Across the front of a carrier's deck runs a beam that takes towing and lifting loads. Its centre is the datum. Two long beams, 625 mm to each side, support it, and the deck edge turns by 48 degrees at 655 mm. It carries lifting rings at 530 mm, each with 6.7 kN at rest, their middles 77 mm in front of its face; behind each ring an 8 mm rib is welded in from flange to flange. It also carries a 60 mm square tow socket 13 mm below centre that pulls 14.5 kN. A horizontal shelf is welded behind it. Windows of 60 x 64 mm are needed at 221 mm, with screws on 72 x 76 mm. Deck screws above stand at 128, 384 and 633 mm, 23 mm behind its front face, tub screws below at 150 and 450 mm, 24 mm behind it. The deck edge is 152 mm high. It works in mud and rain; 50 are built a year.

Lifting bends the band between the long beams: 6.7 kN at 95 mm from each support is 0.63 kN m. A channel 152 mm high, of 4 mm S355 with 45 mm flanges, has a section modulus of about 37,000 mm³, so the stress is near 17 MPa. The windows lie around mid-height, where they cost little of that. The rings stand out in front, so each also twists the band: 6.7 kN at 77 mm is 0.52 kN m. The rib passes this to the flanges as 3.5 kN each, in opposite directions 148 mm apart, which over the same 95 mm bends each flange sideways with 0.33 kN m. With the sixth of the web that works with it, a flange has a section modulus of about 1,900 mm³, so this adds some 175 MPa at its edge. Together that is near 190 MPa at rest; the yield strength of 355 MPa is 1.8 times as much, and the shelf's help against the twist isn't counted. The shelf takes the horizontal pull.

It is laser cut and folded twice. The tow socket passes through a 60.2 mm opening, so its weld reaches the band all round. Twelve holes of 12 mm, at 256 mm pitch in two rows, take accessories.

The flanges have 9 mm holes for rivet nuts, and their ends are mitred for the corner. The web stops 1.5 mm short of it at both ends.

The part in build123d (millimetres):

```python
"""End band. x runs along it from its centre, y is up from mid-height, and the web's front is on z = 0 with the flanges toward -z.
BAND_LOW, CONTROL_Z and FITTING_Z are heights above the ground."""

import math
from build123d import *

DECK_X, DECK_Y = 860, 1448  # half width and half length over the band
CLIP_X, CLIP_Y = 205, 228  # clipped corners
BAND_LOW, BAND_H = 805, 152
BAND_MID = BAND_LOW + BAND_H / 2
END_T = 4
END_FLANGE = 45
WELD_PLAY = 0.2  # a tube in its cut-out
BAND_HOLE = 12
HOLE_ROW = 51
END_PITCH = 256
CORNER_GAP = 1.5
WINDOW = (60, 64)
WINDOW_SCREWS = (72, 76)
END_WINDOW = 221
PANEL_HOLE = 22.5
CONTROL_X, CONTROL_Z = 450, 903  # holes for key switch and charge socket: only the like band at the carrier's rear has them, this one doesn't
SCREW_INSET = 23
NUT_HOLE = 9
END_SCREWS = (128, 384, 633)
FITTING_Z = 868
RECEIVER = 60
RECEIVER_WALL = 4
RIM_END_Y = 1424
RIM_END_SCREWS = (150, 450)


def tan(angle):
    return math.tan(math.radians(angle))


def both(values):
    return [s * v for v in values for s in (-1, 1)]


def corners(points, inset=0):
    """Each corner (x, y[, size]) of a loop as one point, a chamfer's two (size < 0) or an arc's three; inset moves the loop to its left."""
    out = []
    for k, (x, y, *size) in enumerate(points):
        p = Vector(x, y)
        a, b = (p - Vector(*points[k - 1][:2])).normalized(), (Vector(*points[(k + 1) % len(points)][:2]) - p).normalized()
        turn, left = math.atan2(a.cross(b).Z, a.dot(b)), Vector(-(a + b).Y, (a + b).X).normalized()
        p += left * (inset / math.cos(turn / 2))
        if size and size[0] > 0:
            r = size[0] - math.copysign(1, turn) * inset
            reach = r * abs(math.tan(turn / 2))
            out.append([p - a * reach, p + left * math.copysign(r / math.cos(turn / 2) - r, turn), p + b * reach])
        else:
            out.append([p + a * size[0], p - b * size[0]] if size and size[0] else [p])
    return out


def face_of(runs):
    """The face inside a loop of points, lines (two points) and arcs (three)."""
    edges = []
    for run, following in zip(runs, runs[1:] + runs[:1]):
        if len(run) > 1:
            edges.append(Edge.make_three_point_arc(*run) if len(run) == 3 else Edge.make_line(*run))
        if (Vector(following[0]) - Vector(run[-1])).length > 1e-6:
            edges.append(Edge.make_line(run[-1], following[0]))
    face = Face(Wire(edges))
    return face if face.normal_at().Z > 0 else -face


def outline(points, inset=0):
    return face_of(corners(points, inset))


def folded(path, t, r=None):
    """Section of a sheet: path is one of its faces, the metal lies to the right of it. r is the inside radius, unless a point names its own."""
    ways = [(Vector(*q[:2]) - Vector(*p[:2])).normalized() for p, q in zip(path, path[1:])]
    near, far = [], []
    for (x, y, *own), a, b in zip(path, ways[:1] + ways, ways + ways[-1:]):
        hand = math.copysign(1, a.cross(b).Z)
        radius = own[0] if own else (r or t) + t * (hand < 0)
        back = Vector(x, y) + Vector((a + b).Y, -(a + b).X) * (t / (1 + a.dot(b)))
        near.append((x, y, radius * (a is not b)))
        far.append((back.X, back.Y, (radius + hand * t) * (a is not b)))
    return outline(near + far[::-1])


def channel(height, flange, t):
    """Web on x = 0, flanges toward +x."""
    return folded([(flange, -height / 2), (0, -height / 2), (0, height / 2), (flange, height / 2)], t)


def grid(w, h):
    return [(x, y) for x in both([w / 2]) for y in both([h / 2])]


CORNER_TURN = math.degrees(math.atan2(CLIP_X, CLIP_Y))
END_L = DECK_X - CLIP_X


def band(t, flange, start, end, turns=(0, 0)):
    """A length of channel; where the band turns a corner its flanges are mitred."""
    with BuildPart() as piece:
        with BuildSketch(Plane((start + CORNER_GAP * bool(turns[0]), 0, 0), (0, 0, -1), (1, 0, 0))):
            add(channel(BAND_H, flange, t))
        extrude(amount=end - start - CORNER_GAP * sum(map(bool, turns)))
        for x, way, turn in ((start, 1, turns[0]), (end, -1, turns[1])):
            if turn:
                back = [x + way * (depth * tan(turn / 2) + 0.5) for depth in (2 * t + 1, flange + 1)]
                for y in both([BAND_H / 2 - t]):
                    with BuildSketch(Plane.XZ.offset(y)):
                        add(outline([(x, 1), (back[0], 1), (back[0], -2 * t - 1), (back[1], -flange - 1), (x, -flange - 1)]))
                    extrude(amount=t + 2, both=True, mode=Mode.SUBTRACT)
    return piece.part


def flange_holes(xs, inset, flanges=(1,)):
    return [Pos(x, s * BAND_H / 2, -inset) * Rot(-90 * s, 0, 0) for x in xs for s in flanges]


END_NUTS = flange_holes(both(END_SCREWS), SCREW_INSET) + flange_holes(both(RIM_END_SCREWS), DECK_Y - RIM_END_Y, (-1,))
END_HOLES = [((k - 2.5) * END_PITCH, y) for k in range(6) for y in both([HOLE_ROW])]
CONTROLS = [(x, CONTROL_Z - BAND_MID) for x in both([CONTROL_X])]
rear = False

with BuildPart() as piece:
    add(band(END_T, END_FLANGE, -END_L, END_L, (90 - CORNER_TURN,) * 2))
    with BuildSketch():
        with Locations(END_HOLES):
            Circle(BAND_HOLE / 2)
        with Locations([(x, 0) for x in both([END_WINDOW])]):
            Rectangle(*WINDOW)
            with Locations(grid(*WINDOW_SCREWS)):
                Circle(2.75)
        with Locations((0, FITTING_Z - BAND_MID)):
            RectangleRounded(RECEIVER + WELD_PLAY, RECEIVER + WELD_PLAY, 2 * RECEIVER_WALL)
        if rear:
            with Locations(CONTROLS):
                Circle(PANEL_HOLE / 2)
    extrude(amount=-END_T, mode=Mode.SUBTRACT)
    with Locations(END_NUTS):
        Hole(NUT_HOLE / 2, 5)

result = piece.part
```
